A folding knife hangs on a pocket edge by this piece, with hems up to 2.5 mm thick and the pivot end going into the pocket first. It sits on the handle's flat rear face. Distances run from the pivot axis toward the butt: two M2 button screws at 80.2 and 86 mm on one straight line, the end of the handle at 97 mm, and a pivot flange that reaches to 16.5 mm. The screws are 3.5 mm long, and their tips may go no deeper than 2.9 mm below the face, where the blade passes. It must grip by itself, slide on with one hand and survive years of sweat and rain. The yearly need is 20,000.

The screws settle the thickness: 3.5 − 2.9 = 0.6 mm keeps their tips flush with the blade space. Hard 301 spring stainless of that gauge resists sweat and needs no heat treatment after forming. It is pierced and blanked from strip, then bent on a multi-slide, with 3 mm inner radii so that the hard strip does not crack.

The foot lies flat under both screws, through 2.2 mm holes. Just past it the strip steps 3 mm off the handle, so a 2.5 mm hem has room at the knee. From there it slopes back over 26 mm and touches the handle 45.5 mm from the pivot, where it pinches the cloth. Made to the shape in which it sits, the clip would only touch the handle, with no force of its own to hold thin cloth. So the knee is bent 3 degrees further, and the program draws the clip free: the rounded crown of the pinch, 25.5 mm from the knee, lies 25.5 × tan 3° = 1.3 mm beyond the handle's face, and the screws pull it into a steady grip.

With the clip screwed down, the last 8 mm flare out at 25 degrees. The mouth then stands 3.6 mm open, so a hem slides in without being lifted. The clip ends 37.5 mm from the pivot, well short of the flange, and its corners are rounded for the hand.

The part in OpenSCAD (millimetres):

```openscad
// Clip, free, before its screws pull it down to the handle. x = 0 is at the pivot axis, with the butt toward -x; y = 0 is the line of the screws; the clip stands off toward -z.

$fn = 96;
eps = 0.01;

ring_d = 33;
screw_hole = 2.2;
clip_t = 0.6;
clip_bend_r = 3;
clip_plan = [[-89.5, 3.5, 2], [-73, 4.4, 20], [-58, 4.4, 20], [-37.5, 3, 2.5]];  // one side, from the middle line
clip_step = -75.5;
clip_knee = -71.5;
clip_touch = -45.5;
clip_room = 3;  // the knee and the flared tip both clear a 3 mm hem
clip_flare = 25;
clip_preload = 3;  // degrees that the knee is bent further than it sits
clip_screws = [-86, -80.2];  // x of each
clip_tip = clip_plan[len(clip_plan) - 1][0];
z_back = (clip_tip - clip_touch) * tan(clip_flare) + clip_t;


function polar(r, angle, about = [0, 0]) = about + r * [cos(angle), sin(angle)];

function reverse(list) = [for (i = [len(list) - 1 : -1 : 0]) list[i]];

// Points of the arc of radius r that rounds corner p between a and b.
function fillet(a, p, b, r) =
    let (
        heading = atan2(p.y - a.y, p.x - a.x),
        turn = atan2(cross(p - a, b - p), (p - a) * (b - p)),
        side = sign(turn),
        start = polar(-r * tan(abs(turn) / 2), heading, p),
        centre = polar(side * r, heading + 90, start),
        n = max(8, ceil(abs(turn) * $fn / 360))
    )
    [for (i = [0 : n]) polar(r, heading - side * 90 + turn * i / n, centre)];

// A face through corners [x, y, radius].
module rounded(corners) {
    n = len(corners);
    xy = [for (c = corners) [c[0], c[1]]];
    polygon([
        for (i = [0 : n - 1])
            let (r = corners[i][2])
            each r > 0 ? fillet(xy[(i + n - 1) % n], xy[i], xy[(i + 1) % n], r) : [xy[i]]
    ]);
}

// Corners of the middle of the clip's strip, from the side; z = 0 is the handle's rear face.
function clip_line() =
    let (
        r = clip_bend_r + clip_t / 2,
        near = -clip_t / 2,
        far = -clip_t / 2 - clip_room,
        crown = r * (near - far) / (clip_touch - clip_knee),  // the bends fall short of their corners
        knee = [clip_knee, far - crown * tan(atan((near - far) / (clip_knee - clip_step)) / 2)],
        flat_touch = [clip_touch, near + crown * tan(clip_flare / 2)],
        reach = flat_touch - knee,
        touch = polar(reach.y, 90 + clip_preload, polar(reach.x, clip_preload, knee))  // turned about the knee, past the handle's face
    )
    [
        [clip_plan[0][0] - 1, near],
        [clip_step, near],
        knee,
        touch,
        polar(clip_tip - clip_touch + 1, clip_preload - clip_flare, touch)
    ];

// Corners [x, z, radius] of the strip's upper (1) or lower (-1) face.
function clip_side(side) =
    let (
        line = clip_line(),
        last = len(line) - 1,
        slopes = [for (i = [0 : last - 1]) atan2(line[i + 1].y - line[i].y, line[i + 1].x - line[i].x)]
    )
    [
        for (i = [0 : last])
            let (
                a = slopes[max(i - 1, 0)],
                b = slopes[min(i, last - 1)],
                d = side * clip_t / 2 / cos((b - a) / 2),
                r = i == 0 || i == last ? 0  // a free end
                  : side * (b - a) > 0 ? clip_bend_r
                  : clip_bend_r + clip_t
            )
            [line[i].x - d * sin((a + b) / 2), line[i].y + d * cos((a + b) / 2), r]
    ];

module clip_outline() {
    rounded(concat([for (c = clip_plan) [c[0], -c[1], c[2]]], reverse(clip_plan)));
}

module strip() {
    rotate([90, 0, 0])
        linear_extrude(2 * ring_d, center = true)
            rounded(concat(clip_side(-1), reverse(clip_side(1))));
}

module outline() {
    linear_extrude(4 * z_back, center = true)
        clip_outline();
}

module clip() {
    difference() {
        intersection() {
            strip();
            outline();
        }
        for (x = clip_screws)
            translate([x, 0, -clip_t - eps])
                cylinder(d = screw_hole, h = clip_t + 2 * eps);
    }
}

clip();
```
